Air hoses cross over the elbow of a welding-shop robot and need a fixed point there, so that a snag doesn't pull on the valves. The datum is the flat rear face of the elbow's gear cover. Two of its M8 screws can be shared; they lie 135 mm above the forearm's axis and 36 mm apart. The gear case rises to 149 mm above that axis and runs forward from the cover.

Hoses should be tied at three places between about 25 and 105 mm forward of the cover's face, just above the case. Allow for a 200 N tug up or down at the farthest tie. We build 400 robots a year.

The screws are on a vertical face and the ties lie in front of it, above the case, so an angle does the job: one laser-cut blank with one bend. The short leg is 60 mm wide and has two 9 mm holes for the shared screws. The long leg turns forward over the case, with its underside 157 mm above the axis, about 8 mm clear of the casting.

Three 9 mm holes along the long leg, 40 mm apart, take ties or clips. A 200 N tug at the last one bends the plate with about 21.5 N m. In 4.76 mm S235, 60 mm wide, that gives 95 MPa at the bend and about 136 MPa across the two screw holes. In 3 mm plate it would pass the 235 MPa yield.

The inside bend radius equals the thickness. Tumbling takes off the sharp edges that would cut a hose, and zinc plating protects the steel.

The model, in CadQuery:

```python
"""Hose bracket. x is the height above the forearm's axis. z points forward from the short leg's rear face, so the gear cover's face is at z = 4.76."""

import cadquery as cq

CASE_SCREWS = [(135, -18), (135, 18)]
BRACKET_THICK, BRACKET_BEND = 4.76, 152.5

t, r = BRACKET_THICK, BRACKET_THICK
part = (
    cq.Workplane("XZ")
    .moveTo(122, 0)
    .lineTo(BRACKET_BEND, 0)
    .tangentArcPoint((t + r, t + r))
    .vLine(116)
    .hLine(-t)
    .vLine(-116)
    .tangentArcPoint((-r, -r))
    .lineTo(122, t)
    .close()
    .extrude(30, both=True)
)

# Clearance holes for M8 screws
part = (
    part.copyWorkplane(cq.Workplane("XY", origin=(0, 0, t)))
    .pushPoints(CASE_SCREWS)
    .hole(9)
)
part = (
    part.copyWorkplane(cq.Workplane("YZ", origin=(BRACKET_BEND + 2 * BRACKET_THICK, 0, 0)))
    .pushPoints([(0, z) for z in (30, 70, 110)])
    .hole(9, 2 * BRACKET_THICK)
)

result = part
```
